At the far end of a belt drive that moves a robot's carriage over 2.2 m, the belt has to turn back on a free-running wheel. Design that wheel.

The belt is an AT10, 32 mm wide, with teeth 2.5 mm high and a 2 mm back. It runs with its teeth inward, and the land between the teeth must lie 50 mm from the axis. The wheel turns on two 6004-2RS bearings (20 x 42 x 12 mm) on a fixed 20 mm axle. Retaining rings on the axle hold the bearings' inner rings from outside, 18.5 mm each side of the belt's middle.

The wheel sits in a window 48 mm wide that ends 62 mm from the axis; tensioning moves the axle up to 6 mm either way. Peak load is about 4.1 kN radially, at up to 300 rpm, in dusty, oily air. 30 a year.

The belt's teeth run on a plain tread, so the tread's radius is 50 − 2.5 = 47.5 mm. An idler passes on no torque and needs no teeth of its own, which makes it a simple turned part.

- **Width:** 37 mm, which fills the space between the retaining rings.
- **Rims:** 1.5 mm wide on each side, leaving 34 mm for the 32 mm belt. At 52 mm radius they are level with the belt's back, and still clear the window's end by 4 mm when the axle is drawn fully that way.
- **Bearing seats:** one in each face, 12 mm deep and 0.02 mm under the bearing's 42 mm for a press fit. A 38 mm bore between them leaves a 2 mm shoulder for each outer ring.

6061 bar keeps the wheel light and turns quickly. Teeth sliding on bare aluminium would wear it, so it is anodised. The bearing seats are masked to keep their size.

CAD program (CadQuery, mm):

```python
"""Traverse idler."""

import cadquery as cq

BEARINGS = {"6004": (20, 42, 12), "6001": (12, 28, 8), "6804": (20, 32, 7)}  # bore, outside, width
BELT_BACK = 2
TOOTH_H = 2.5
SEAT_GRIP = 0.02
TRAVERSE = dict(teeth=32, r=50, belt=32, span=2550, idler=37, bearing="6004")


drive = TRAVERSE

_, outside, width = BEARINGS[drive["bearing"]]
half, tread, rim, bore = drive["idler"] / 2, drive["r"] - TOOTH_H, drive["r"] + BELT_BACK, (outside - SEAT_GRIP) / 2
side = [(tread, half - 1.5), (rim, half - 1.5), (rim, half), (bore + 0.5, half), (bore, half - 0.5), (bore, half - width), (outside / 2 - 2, half - width)]
piece = (
    cq.Workplane("XZ")
    .polyline(side + [(r, -z) for r, z in reversed(side)])
    .close()
    .revolve(360, (0, 0, 0), (0, 1, 0))
)

result = piece
```
